Two wrist gear trains of a robot have hobbed teeth with up to 0.28 mm of backlash at a 25° pressure angle. A fitter must be able to take it out by shifting each layshaft toward its wheel, then fix it for good. This part sits between the layshaft's bearing and the casting, one at each end.

- Bearing: roller bearing 20 × 52 × 15 mm, with a light press fit in this part.
- Seats: bores of 59.96 mm, 15 mm deep, in iron; 59.95 mm, 15.3 mm deep, in aluminium covers.
- Bearing force: up to 18 kN at peak torque.
- The setting must be readable from the end face.
- Runs in gear oil.
- Four per robot, 8,000 a year.

A ring with its bore off centre does the job: turn it, and the shaft moves. Once pressed in it no longer turns by hand, so the fitter finds the angle with a slip-fit pair, then presses the final pair in at that angle. Closing the centres by 0.3 mm removes 2 × 0.3 × tan 25° = 0.28 mm of backlash, so the throw is 0.3 mm.

The outside is 60 mm and the bore 52.016 mm for the iron seats or 52.000 mm for the covers, which leaves a wall of 3.7 to 4.3 mm. The ring is turned from 42CrMo4, then bored off centre. The length is the bearing's 15 mm.

No screw locks the angle. The bearing force tries to turn the sleeve with only 18 kN × 0.3 mm = 5.4 N m. In iron, the 0.04 mm press fit gives roughly 16 MPa on 2,640 mm², which at a friction of 0.12 and 30 mm radius holds about 150 N m. An aluminium cover that is 50 °C warmer than when fitted keeps only about 0.02 mm of its press fit: some 3 MPa, which still holds about 30 N m.

The same 16 MPa closes the bore by about 0.03 mm. Bored to 51.986 mm, the ring would grip the bearing with about 0.045 mm of interference instead of 0.014 mm, and the rollers could lose all their clearance. For the iron seats the ring is therefore bored to 52.016 mm, and the bearing goes in after the ring is pressed home. In the covers that would be too wide: they close the bore by about 0.02 mm when cold but only 0.006 mm when warm, which would leave the bearing 0.01 mm loose. The rings for the covers are bored to 52.000 mm, so that 0.006 to 0.02 mm of press fit remains. The eye can't tell the two apart, so those for the covers are laser-marked C on the end face. The model shows the ring for the iron seats; it lacks the slip-fit pair.

A 1.5 mm drilled dot marks the thick side. Chamfers lead in both the sleeve and the bearing.

The model, in CadQuery:

```python
"""Eccentric sleeve."""

import cadquery as cq

LEAD_IN = 1
SNUG = 0.014
LAY_BEARING = (20, 52, 15)
SLEEVE_D, SLEEVE_THROW, SLEEVE_MARK = 60, 0.3, (28.4, 1.5)
# By how much an iron seat closes the bore, which is drawn as it is before pressing. Rings for the covers differ only here: 0.014, for a bore of 52.000
BORE_CLOSES = 0.03


def housed(bearing, fit):
    return bearing[1] - fit


SLEEVE = ((0, 0), (SLEEVE_D / 2 - 0.5, 0), (SLEEVE_D / 2, 1), (SLEEVE_D / 2, LAY_BEARING[2]), (0, LAY_BEARING[2]))

radius, mark = SLEEVE_MARK
sleeve = (
    cq.Workplane("XZ")
    .polyline(SLEEVE)
    .close()
    .revolve(360, (0, 0), (0, 1))
    .faces(">Z")
    .workplane(origin=(-SLEEVE_THROW, 0, 0))
    .hole(housed(LAY_BEARING, SNUG - BORE_CLOSES))
    .faces(">Z")
    .edges(cq.selectors.RadiusNthSelector(0))
    .chamfer(LEAD_IN)
    .faces(">Z")
    .workplane(origin=(radius, 0, 0))
    .hole(mark, mark)
)

result = sleeve
```
